Four of these join the backs of two lift columns and hold a ball screw module between them.

- Datum: the centre of the tie's front face. The columns' middles lie at ±190 mm; each is 90 mm wide and has two M8 threads, 22 mm above and below centre.
- The right column must be adjustable until its rail runs parallel to the left one.
- A spacer 80 mm wide and high lies between module and tie, held by two M5 screws from the front at ±25 mm height. The module's own M6 screws come from behind, at ±20 mm across and ±25 mm in height.
- On the lower three, a cable duct 100 mm wide lies flat on the back, centred 180 mm to the right, with M5 screws at ±30 mm.
- Each tie takes about 425 N along the columns, 67 mm in front of its middle plane.
- 80 a year.

The duct lies right over the right column's screws, so nothing may stand proud of the back. That sets the thickness: in 12 mm bar an M8 head sinks 8.5 mm and still has 3.5 mm under it.

Bright S235 flat bar of 80 × 12 mm is flat enough as bought. It is sawn to 460 mm, then drilled, counterbored and tapped on the mill, which also breaks the edges. Paint protects it.

The M8 holes are 9 mm, so the right column can shift by 0.5 mm while its rail is set. Spacer and duct screw into M5 threads through the full 12 mm, so no nuts are needed.

The load twists the bar with 425 × 67 / 2 = 14 N m towards each column, about 4 MPa.

The part in CadQuery (millimetres):

```python
"""Tie."""

import cadquery as cq


def pair(half, centre=0):
    return (centre - half, centre + half)


def grid(us, vs):
    return [(u, v) for u in us for v in vs]


CLEAR = {3: 3.4, 4: 4.5, 5: 5.5, 6: 6.6, 8: 9, 10: 11}
COUNTERBORE = {4: 8, 5: 10, 6: 11, 8: 15, 10: 18}
COLUMN_X = 190
TIE_L = 460
TIE_H = 80
TIE_T = 12
TIE_HOLES, TIE_SINK = grid(pair(COLUMN_X), pair(22)), 8.5
BACK_SLOT_X = 20
MODULE_HOLES = grid(pair(BACK_SLOT_X), pair(25))
SPACER_HOLES = grid((0,), pair(25))
DUCT_X = 180
DUCT_HOLES = pair(30)

BACK = cq.Plane(origin=(0, TIE_T, 0), xDir=(1, 0, 0), normal=(0, 1, 0))

result = (
    cq.Workplane(BACK)
    .rect(TIE_L, TIE_H)
    .extrude(-TIE_T)
    # their play lets the right column be set parallel to the left
    .pushPoints(TIE_HOLES)
    .cboreHole(CLEAR[8], COUNTERBORE[8], TIE_SINK)
    .pushPoints(MODULE_HOLES)
    .hole(CLEAR[6])
    .pushPoints([(DUCT_X + x, 0) for x in DUCT_HOLES] + SPACER_HOLES)
    .hole(5)
)
```
